Frames slid into a wafer rack need something to stop against at the back, one piece on each side wall. Positions in mm are from the rack's centreline (x), its mid-depth (y, rearward) and the table (z).
- The wall's inner face is at x 145.9. It is grooved from z 12.5 to 168.5, where only the tips of its ribs are there to bear on.
- Two M3 screws come through the wall at y 87.7, z 14.9 and 159.8, and stand 5.8 out of that face.
- The frames have round rims of 325 diameter and lie at z 12.5 to 165.2. A centred frame must stop with its centre at y 0.
- A full rack tilted backward pushes rearward with up to 40 N, perhaps all on one side.
- The piece is washed with the rack, and touches the frames' steel rims.
- Quantity: 600 a year.

The screws settle the thickness. They stand 5.8 mm out of the wall, so a 6 mm bar uses all of that as thread, 1.9 diameters, and hides the tips.

The bar's inner edge is then at x 139.9. A centred rim of 162.5 mm radius crosses that line at y 82.7, which is 5 mm in front of the screws. A plain bar 10 mm wide, tapped along its middle, therefore stops the frame exactly where it should.

It runs 10 mm past each screw, 164.9 mm in all, and so reaches from z 4.9 to 169.8, past the lowest and highest frames. Rearward, only the two screws hold it, 144.9 mm apart; 40 N spread along it bends its 10 mm width by less than 0.1 mm.

The shape needs no more than 6063-T6 flat bar, sawn, milled to length and tapped. It is tumbled, since its edge meets the frames, and anodised black.

CAD program (CadQuery, mm):

```python
"""Rear stop, lying flat and centred on the origin. In the rack its length, here x, stands upright, and its thickness, here z, lies across the rack."""

import cadquery as cq

M3 = 3
SLOTS = 25
PITCH = 6.3
FIRST_SHELF = 12.5
SLOT_W = 4.8
SLOT_Z = [FIRST_SHELF + SLOT_W / 2 + i * PITCH for i in range(SLOTS)]
STOP_W, STOP_T, STOP_END = 10, 6, 10
STOP_SCREW_Z = (SLOT_Z[0], SLOT_Z[-2])  # both sides alike
STOP_HOLES = STOP_SCREW_Z[1] - STOP_SCREW_Z[0]
STOP_L = STOP_HOLES + 2 * STOP_END

result = (
    cq.Workplane("XY")
    .box(STOP_L, STOP_W, STOP_T)
    .faces(">Z")
    .workplane()
    .pushPoints([(-STOP_HOLES / 2, 0), (STOP_HOLES / 2, 0)])
    .hole(M3)
)
```
